This part holds a floating camera in the canopy of a small quadcopter and lets the pilot set its tilt. Datum: the middle of the tilt axis, x across, y up, z back along the lens.

The canopy's cheeks are 20.4 mm apart inside. M2 screws come through them along the axis, tips at x = ±6.2. Four rubber balls hang the camera behind you, at x = ±4.6, y = ±8.9. Each has a 1.7 mm waist, 0.9 mm long, to be drawn through from behind. At assembly the camera's 10 x 12.2 mm hood (corners 2.8 mm) passes through from behind; in use only its 9 mm barrel is there.

Under the roof, which leaves 12 mm above the axis, a lug ahead and a lug behind must stop you at 10° and 35° up. They start 9.3 and 10 mm from the axis, each 0.9 mm off your middle plane. The rear one's face is upright.

Camera and bracket weigh 3.4 g; a fall makes that 13 N. 50,000 a year.

The screws cut their own thread here and are slackened for every change of tilt, so the part is injection moulded in nylon.

It is a 0.9 mm plate, as the balls' waists ask, with four ears and 1.5 mm holes that the rubber fills with 0.2 mm of squeeze. A rim 2.2 mm deep stands forward round the opening and stiffens the thin plate. The opening is 11.8 x 12.6 mm, so the hood passes at assembly and the barrel later has at least 1.4 mm to move.

Trunnions 4 mm in diameter reach out to the cheeks. Their 1.6 mm pilots give each M2 screw 4 mm of thread, two diameters.

A finger 1.8 mm thick and 3.4 mm wide rises to 11.2 mm. Its rear face is bevelled by 35° at the tip, so it meets the upright lug flat at full tilt.

The mould parts in the middle of the plate, and two side pins form the pilots.

The model, in FreeCAD:

```python
"""Damping mount."""

import math
import FreeCAD as App
import Part
from FreeCAD import Vector

CHEEK_IN = 10.2
TILT_RANGE = (10, 35)
CAMERA_W = 13.4
CAMERA_H = 12.4
HOOD_R = 2.8
PLATE_T, BALL_AT, EAR_WALL = 0.9, (4.6, 8.9), 0.9  # the plate, the balls' places (x, y), and the wall round their holes
BALL_HOLE = 1.5
TRUNNION_D, TRUNNION_FROM, TRUNNION_HOLE = 4, 5.9, 1.6
RIM_SIDE, RIM_H = 14.4, 2.2  # stiffens the mount
FINGER_W = 3.4
FINGER_T = 1.8
FINGER_TOP = 11.2
FINGER_FACE = 1.25


def ball_places():
    return [(x, y) for x in (-BALL_AT[0], BALL_AT[0]) for y in (-BALL_AT[1], BALL_AT[1])]


def rounded_box(width, height, radius, bottom, top):
    """A box centred on the z axis, with its upright edges rounded."""
    box = Part.makeBox(width, height, top - bottom, Vector(-width / 2, -height / 2, bottom))
    return box.makeFillet(radius, [e for e in box.Edges if e.BoundBox.ZLength > 0.1])


def ear(x, radius, bottom, top):
    """A slot along y that reaches round the two balls at x."""
    y = BALL_AT[1]
    right_low, right_high = Vector(x + radius, -y, bottom), Vector(x + radius, y, bottom)
    left_low, left_high = Vector(x - radius, -y, bottom), Vector(x - radius, y, bottom)
    outline = Part.Wire([
        Part.LineSegment(right_low, right_high).toShape(),
        Part.Arc(right_high, Vector(x, y + radius, bottom), left_high).toShape(),
        Part.LineSegment(left_high, left_low).toShape(),
        Part.Arc(left_low, Vector(x, -y - radius, bottom), right_low).toShape(),
    ])
    return Part.Face(outline).extrude(Vector(0, 0, top - bottom))


def eared_frame(width, height, hole):
    """A plate round the camera with an ear and a hole for each of the four balls."""
    bottom, top = -PLATE_T / 2, PLATE_T / 2
    plate = rounded_box(width, height, 1.6, bottom, top)
    plate = plate.multiFuse([ear(x, hole / 2 + EAR_WALL, bottom, top) for x in (-BALL_AT[0], BALL_AT[0])])
    for x, y in ball_places():
        plate = plate.cut(Part.makeCylinder(hole / 2, PLATE_T + 2, Vector(x, y, bottom - 1)))
    return plate.removeSplitter()


def make_damping_mount():
    mount = eared_frame(CAMERA_W + 3, CAMERA_H + 3.6, BALL_HOLE)
    mount = mount.fuse(rounded_box(RIM_SIDE, RIM_SIDE, HOOD_R + 1.1, -PLATE_T / 2 - RIM_H, 0))
    # the lens hood passes
    mount = mount.cut(rounded_box(2 * TRUNNION_FROM, CAMERA_H + 0.2, HOOD_R, -2 * RIM_H, 2 * RIM_H))
    mount = mount.removeSplitter()

    # the finger; its bevel stands upright at full tilt
    root, half = CAMERA_H / 2 + 0.1, FINGER_T / 2
    tip = half - FINGER_FACE * math.tan(math.radians(TILT_RANGE[1]))
    points = [(root, -half), (FINGER_TOP, -half), (FINGER_TOP, tip), (FINGER_TOP - FINGER_FACE, half), (root, half)]
    outline = Part.makePolygon([Vector(-FINGER_W / 2, y, z) for y, z in points + points[:1]])
    mount = mount.fuse(Part.Face(outline).extrude(Vector(FINGER_W, 0, 0)))

    for side in (1, -1):
        base, axis = Vector(side * TRUNNION_FROM, 0, 0), Vector(side, 0, 0)
        mount = mount.fuse(Part.makeCylinder(TRUNNION_D / 2, CHEEK_IN - TRUNNION_FROM, base, axis))
        mount = mount.cut(Part.makeCylinder(TRUNNION_HOLE / 2, CHEEK_IN - TRUNNION_FROM, base, axis))  # pilot for M2
    mount = mount.removeSplitter()
    return mount.makeChamfer(0.2, [e for e in mount.Edges if abs(e.CenterOfMass.x) > CHEEK_IN - 0.1])


result = make_damping_mount()
Part.show(result)
```
